A drone's motor is clamped on the end of a carbon tube, 40 mm outside and 36 mm inside. Two M3 bolts run level through clamp and tube, across its centre, 18 and 28 mm from the tube's end. Tightened to 1 N m, each squeezes with about 1.7 kN, too much for the 2 mm carbon wall alone.

Design a support for the inside of the tube. It also has to receive an M3 screw that comes from below, 12 mm from the end, and fixes the motor's angle.

After the bolts are in, a cable plug 15 mm wide and 8 mm high must still pass below them. The joint gets wet with fertiliser. Yearly need: 1,600.

A plain ring behind the carbon takes the squeeze. It is 28 mm long and sits from 5 to 33 mm inside the tube's end, so both bolts and the angle screw pass through it.

The outside is 35.8 mm, which leaves 0.1 mm all round for glue. The bore is 30 mm. At the plug's 15 mm width, that leaves 11.5 mm of height below the bolts for an 8 mm plug. The wall is then 2.9 mm, enough for nearly six turns of M3 thread, so the angle screw needs no nut in a place that no one can reach.

I turn it from 6061-T6 tube, then drill and tap it in a jig so that the holes match the clamp. Bare aluminium against carbon corrodes quickly when wet. Anodising and the glue keep the two apart.

CAD program (FreeCAD, mm):

```python
"""Tube ferrule. z runs along the tube toward the motor, and the tube's end is at z = -54; y points up."""

import FreeCAD as App
import Part
from FreeCAD import Vector

CLAMP_BOLTS = (-72, -82)
CLOCK_SCREW = -66
FERRULE = (35.8, 30, -87, -59)  # outside, bore, from, to
METRIC = {2: (0.4, 2.4, 4, 2.8, 1.5, 3.8), 3: (0.5, 3.4, 5.5, 4, 2.5, 5.5), 4: (0.7, 4.5, 7, 5, 3, 7), 5: (0.8, 5.5, 8, 5, 4, 8.5)}
X = Vector(1, 0, 0)
Y = Vector(0, 1, 0)


def clearance(at, along, size, depth):
    return Part.makeCylinder(METRIC[size][1] / 2, depth + 1, at - along, along)


def tapped(at, along, size, length):
    """Threads stand at their major diameter."""
    return Part.makeCylinder(size / 2, length + 1, at - along, along)


FERRULE_HOLES = [clearance(Vector(FERRULE[0] / 2, 0, u), X * -1, 3, FERRULE[0] + 2) for u in CLAMP_BOLTS] + [tapped(Vector(0, -FERRULE[0] / 2, CLOCK_SCREW), Y, 3, 5.5)]


def ring(outside, bore, low, high):
    base = Vector(0, 0, low)
    return Part.makeCylinder(outside / 2, high - low, base).cut(Part.makeCylinder(bore / 2, high - low, base))


result = ring(*FERRULE).cut(FERRULE_HOLES)
Part.show(result)
```
